This is the lower body of a pneumatic gripper. It holds the cylinder and bolts to the robot. Datum: robot face z = 0, centred.

- **Upper body:** 125 x 72, meets you at z = 40, recessed to z = 47 over the middle 86. M5 threads at (±52, ±13); 12 mm sleeves at (±50, 28), reaching 4 down. Its seam seal lies 0.5 to 2.4 outside the bore.
- **Piston:** needs an oval bore 78 x 56, R22. Its seal runs from z = 12 to 33, measured at its middle, and stands 0.32 proud. A 30 mm foot lands at z = 5 with 3.2 kN, millions of times; the rim above it has a 2 mm chamfer.
- **Air, 6.5 bar:** passages at (±37, -27), sealed at the seam by 1.5 mm cord, with M5 at the robot face. The +x one feeds under the piston.
- **Robot:** four M8 on 100 x 56, or M6 screws from above through the same holes; two 12 mm sleeves, at (50, 28) and (-50, -28). Sometimes the upper body is mounted instead, leaving your floor unbacked.
- **Cables:** two, down the front middle.

We build 600 a year.

The floor decides this part, since it takes 3.2 kN per landing, sometimes with nothing behind it. It is 5 mm thick and meets the bore in R1, because a sharp corner there would start a fatigue crack. The piston's chamfer clears that radius.

I mill it from 7075-T6, hard anodise it and polish the bore for the seal. The mouth opens at 15 degrees over 2.4 mm, 0.64 a side, twice what the seal stands proud.

The end feet seat at z = 40. The middle step stops at 46.9, 0.1 short of the upper body, so the screws clamp solid metal.

The +x passage reaches the cylinder through a notch 2.5 high, cut 1.5 above the floor to stay clear of the radius. The other passage only runs through.

The front and back walls are 8 mm. A 12 x 5 cable way in the front one leaves 3 mm, and 2.4 at the bore's mouth.

CAD program (CadQuery, mm):

```python
"""Spring housing."""

import cadquery as cq

THREADS = {"M3": (3, 0.5, 2.5), "M4": (4, 0.7, 3.3), "M5": (5, 0.8, 4.2), "M8": (8, 1.25, 6.8), "M10": (10, 1.5, 8.5), "G1/8": (9.728, 0.907, 8.8)}
LEAD = 0.4  # lead-in chamfer of the sleeve seats
EDGE = 0.3  # broken edges of the cable way
WIDTH = 72
BLOCK_L = 125
SEAM_Z = 40
STEP_Z = 47
STEP_L, STEP_PLAY = 86, 0.2
SEAM_GAP = 0.1  # the feet seat and the step stays clear, so the screws clamp solid metal
LAND_Z = STEP_Z - SEAM_GAP
MOUNT_X, MOUNT_Y = 50, 28
MOUNT_THREAD = 16
GUIDE_SLEEVE_D = 12
SLEEVE_SEAT = 4
TIE_X = 52
TIE_Y = 13
TIE_HOLE = 5.5
TIE_BORE = 10
TIE_BORE_DEEP = 5.5
PORT_X = 37
AIR_Y = -27
AIR_THREAD = 10
AIR_SEAT = 8
NOTCH_D, NOTCH_H, NOTCH_PAST, NOTCH_LIFT = 32, 2.5, 1, 1.5  # joins the +x passage to the room under the piston, above the floor's radius
WAY_W, WAY_DEEP = 12, 5
BORE_L, BORE_W, BORE_R, FLOOR_Z = 78, 56, 22, 5
ROOT_R = 1  # round the cylinder's floor, which bends at every stroke
BORE_LEAD_L, BORE_LEAD_ANGLE = 2.4, 15
STATIC_DEEP = 1.15
ABOVE = (True, True, False)


def four(x, y):
    return [(x, y), (-x, y), (-x, -y), (x, -y)]


MOUNTS = four(MOUNT_X, MOUNT_Y)
SLEEVED_MOUNTS = MOUNTS[::2]
SEAM_SLEEVES = MOUNTS[:2]  # both at the back, so that the spring housing seats one way round only
AIR_WAYS = [(PORT_X, AIR_Y), (-PORT_X, AIR_Y)]
BORE_CORNER = cq.Vector(BORE_L / 2 - BORE_R, BORE_R - BORE_W / 2)
NOTCH_WAY = (cq.Vector(*AIR_WAYS[0]) - BORE_CORNER).normalized()
NOTCH_AT = cq.Vector(*AIR_WAYS[0]) - NOTCH_WAY * (NOTCH_D / 2 - NOTCH_PAST)


def underside(z):
    """A face at height z that looks down; its y runs the other way."""
    return cq.Workplane(cq.Plane(origin=(0, 0, z), xDir=(1, 0, 0), normal=(0, 0, -1)))


def flipped(points):
    """Points as seen from below."""
    return [(x, -y) for x, y in points]


def tapped(body, points, thread, deep, drilled):
    major, _, core = THREADS[thread]
    return body.pushPoints(points).hole(major, deep).pushPoints(points).hole(core, drilled)


# Seat of a guide sleeve, with a chamfer at its mouth
sleeve_r = GUIDE_SLEEVE_D / 2
sleeve_seat = (
    cq.Workplane("XZ")
    .polyline([(0, 0), (sleeve_r + LEAD, 0), (sleeve_r, -LEAD), (sleeve_r, -SLEEVE_SEAT), (0, -SLEEVE_SEAT)])
    .close()
    .revolve(360, (0, 0), (0, 1))
    .val()
)

way = cq.Workplane("XY").box(WAY_W, WAY_DEEP, STEP_Z, centered=ABOVE).translate((0, (WAY_DEEP - WIDTH) / 2, 0))
housing = (
    cq.Workplane("XY")
    .box(BLOCK_L, WIDTH, SEAM_Z, centered=ABOVE)
    .union(cq.Workplane("XY").box(STEP_L - 2 * STEP_PLAY, WIDTH, LAND_Z, centered=ABOVE))
    .cut(way)
    .edges("|Z")
    .edges(cq.selectors.BoxSelector((-WAY_W, -WIDTH / 2 - 1, 0), (WAY_W, -WIDTH / 2 + 1, STEP_Z)))
    .chamfer(EDGE)
)

# Cylinder, with its lead-in and a notch that lets the air under the piston
bore = (
    cq.Workplane("XY", origin=(0, 0, FLOOR_Z))
    .box(BORE_L, BORE_W, LAND_Z - FLOOR_Z, centered=ABOVE)
    .edges("|Z")
    .fillet(BORE_R)
    .faces("<Z")
    .edges()
    .fillet(ROOT_R)
)
bore_lead = (
    cq.Workplane("XY", origin=(0, 0, LAND_Z - BORE_LEAD_L))
    .sketch()
    .rect(BORE_L, BORE_W)
    .vertices()
    .fillet(BORE_R)
    .finalize()
    .extrude(BORE_LEAD_L, taper=-BORE_LEAD_ANGLE)
)
notch = (
    cq.Workplane("XY", origin=(NOTCH_AT.x, NOTCH_AT.y, FLOOR_Z + NOTCH_LIFT))
    .circle(NOTCH_D / 2)
    .extrude(NOTCH_H)
)
housing = housing.cut(bore).cut(bore_lead).cut(notch)

housing = (
    housing.copyWorkplane(cq.Workplane("XY", origin=(0, 0, STEP_Z)))
    .pushPoints(AIR_WAYS)
    .hole(AIR_SEAT, STATIC_DEEP)
)
housing = (
    housing.copyWorkplane(cq.Workplane("XY", origin=(0, 0, SEAM_Z)))
    .pushPoints(SEAM_SLEEVES)
    .cutEach(lambda loc: sleeve_seat.moved(loc), True)
)

housing = housing.copyWorkplane(underside(0))
housing = tapped(housing, MOUNTS, "M8", MOUNT_THREAD, SEAM_Z)
housing = (
    housing.pushPoints(flipped(SLEEVED_MOUNTS))
    .cutEach(lambda loc: sleeve_seat.moved(loc), True)
    .pushPoints(four(TIE_X, TIE_Y))
    .cboreHole(TIE_HOLE, TIE_BORE, TIE_BORE_DEEP, SEAM_Z)
)
housing = tapped(housing, flipped(AIR_WAYS), "M5", AIR_THREAD, STEP_Z)

result = housing
```
